- A wheel in a servo's gear train that passes torque to the pinion pressed into it. Heights are from that pinion's shoulder.
- Pressed-in pinion: hardened steel, spigot Ø4.33 mm, 2.1 mm long, entering from below.
- Driven by a hardened pinion 8.7 mm away: 11 teeth, module 0.3, 20°, shift +0.4, teeth from -0.45 to 2.1 mm. Reduction 4.27:1.
- Torque at stall: 0.52 N·m, at 180 rpm or less.
- An output shaft, Ø6.7 mm, stands 10.8 mm from this wheel's axis. Another wheel lies 0.3 mm below, and a fixed bush 2.25 mm above the datum.
- Grease, -20 to +60 °C. Needed: 150,000 a year.

The reduction gives 47 teeth, and a shift of -0.4 balances the pinion's on 8.7 mm centres. The tip circle is 14.45 mm, which clears the output shaft by 0.2 mm. A coarser or larger wheel has no room.

The tooth load is 0.52 / 0.00705 = 74 N. On a 2 mm face at module 0.3, with a form factor of about 0.4, the root sees roughly 300 MPa. That is too much for brass in regular use, so the wheel is 16MnCr5, hobbed and case-hardened.

It is a plain disc 2 mm thick, which uses the height below the bush. The 4.3 mm bore is ground after hardening, because the 0.03 mm press fit alone carries the torque. A 0.3 mm lead-in on the underside starts the spigot straight.

The model, in build123d:

```python
"""Third wheel."""

import math
from typing import NamedTuple
from build123d import *

LEAD_IN = 0.3


class Gear(NamedTuple):
    module: float
    teeth: int
    shift: float
    tip_d: float
    width: float
    thinning: float  # off the teeth; that of two gears together is the backlash of their mesh
    pressure_angle: float = 20

    @property
    def pitch_r(self):
        return self.module * self.teeth / 2

    @property
    def shifted_r(self):
        return self.pitch_r + self.module * self.shift

    @property
    def root_r(self):
        return self.shifted_r - 1.25 * self.module


WHEEL_3 = Gear(0.3, 47, -0.4, 14.45, 2, 0.02)
WHEEL_BORE_3 = 4.3


def polar(r, angle):
    return r * math.cos(angle), r * math.sin(angle)


def gear_outline(gear):
    """Involute teeth with round roots, the first of them on +x."""
    alpha = math.radians(gear.pressure_angle)
    base_r, tip_r = gear.pitch_r * math.cos(alpha), gear.tip_d / 2
    thickness = gear.module * (math.pi / 2 + 2 * gear.shift * math.tan(alpha)) - gear.thinning
    start_r = max(base_r, gear.root_r + 0.4 * gear.module)

    def flank(r, side, turn):
        roll = math.acos(min(base_r / r, 1))
        half = thickness / (2 * gear.pitch_r) + math.tan(alpha) - alpha - math.tan(roll) + roll
        return polar(r, turn + side * half)

    radii = [start_r + (tip_r - start_r) * part for part in (0, 0.1, 0.3, 0.6, 1)]
    step = 2 * math.pi / gear.teeth
    with BuildSketch() as outline:
        with BuildLine():
            for tooth in range(gear.teeth):
                turn = tooth * step
                for side in (-1, 1):
                    Spline([flank(r, side, turn) for r in radii])
                RadiusArc(flank(tip_r, -1, turn), flank(tip_r, 1, turn), -tip_r)
                ThreePointArc(flank(start_r, 1, turn), polar(gear.root_r, turn + step / 2), flank(start_r, -1, turn + step))
        make_face()
    return outline.sketch


def rims(part, diameter, *heights):
    """The round edges of this diameter at these heights."""
    return [e for e in part.edges().filter_by(GeomType.CIRCLE)
            if abs(e.radius - diameter / 2) < 1e-4 and any(abs(e.arc_center.Z - z) < 1e-4 for z in heights)]


gear = WHEEL_3
bore_d = WHEEL_BORE_3
mouth_z = 0
lead_in = LEAD_IN

with BuildPart() as wheel:
    with BuildSketch():
        add(gear_outline(gear))
        Circle(bore_d / 2, mode=Mode.SUBTRACT)
    extrude(amount=gear.width)
    chamfer(rims(wheel, bore_d, mouth_z), lead_in)

result = wheel.part
```
